A tall robot's column tends to lean forward when its arms are out: allow for 30 N m at the foot. This piece stands behind the column and holds it down to the base plate.

Datum: column axis and base plate top. The column is a 45 mm square profile with a 10 mm slot up its rear face, which takes M8 slot nuts at any height. The base plate is 6 mm thick, with clearance holes for M4 at 38 mm to each side, 26.5 mm behind the axis.

A battery fuse hangs here by one M6 screw, 120 mm up on the centre line. Battery leads must be taped down about 215 mm up, 18 mm to each side. Strap feet come within 67 mm of the axis, in directions 30° rearward of left and right; keep clear of them.

Dry indoor use, 20 a year.

When the column leans forward it pivots on its front edge, 22.5 mm ahead of the axis. Screws 26.5 mm behind the axis then have a 49 mm lever and share 30 / 0.049 = 612 N, or 306 N each. M4 carries that easily.

I use 8 mm aluminium plate, which puts the edge threads at its middle exactly over the base holes and leaves 2 mm beside them. They go 10 mm deep.

Two M8 screws, 40 and 200 mm up, draw the plate against the column over a long height. At 225 mm it also reaches the place where the leads are taped. It is 106 mm wide, which gives the M4 screws ample edge and clears the strap feet by more than 5 mm.

The fuse screws into an M6 thread through the plate. Two more 9 mm holes lie 171 mm up. Face holes and edge threads are both simple milling work.

The part in CadQuery (millimetres):

```python
"""Foot plate. The origin lies on the base plate's top at the column's rear face, 22.5 mm behind the column's axis; y points up and z to the rear."""

import cadquery as cq

THREAD_PITCH = {2: 0.4, 2.5: 0.45, 3: 0.5, 4: 0.7, 5: 0.8, 6: 1, 8: 1.25}
TAP_DRILL = {2: 1.6, 2.5: 2.05, 3: 2.5, 4: 3.3, 5: 4.2, 6: 5, 8: 6.8}
CLEAR = {2: 2.2, 2.5: 2.9, 3: 3.4, 4: 4.5, 5: 5.5, 6: 6.6, 8: 9}
BASE_TOP = 105
FOOT_PLATE, FOOT_NUTS, FOOT_SCREW = (106, 225, 8), (40, 200), 38
FUSE_Z = (225, 195)


def pair(v):
    return (-v, v)


def tapped(body, points, m, depth):
    """Blind threads, drilled three pitches deeper."""
    return (
        body.pushPoints(points)
        .hole(m, depth)
        .pushPoints(points)
        .hole(TAP_DRILL[m], depth + 3 * THREAD_PITCH[m])
    )


width, height, thick = FOOT_PLATE
plate = (
    cq.Workplane("XY")
    .box(width, height, thick, centered=(True, False, False))
    .faces(">Z")
    .workplane(origin=(0, 0, thick))
    .pushPoints([(0, y) for y in FOOT_NUTS] + [(x, 171) for x in pair(FOOT_SCREW)])
    .hole(CLEAR[8])
    .pushPoints([(0, FUSE_Z[0] - BASE_TOP)])
    .hole(6)
)
plate = tapped(
    plate.copyWorkplane(cq.Workplane("XZ")),
    [(x, thick / 2) for x in pair(FOOT_SCREW)],
    4,
    10,
)

result = plate
```
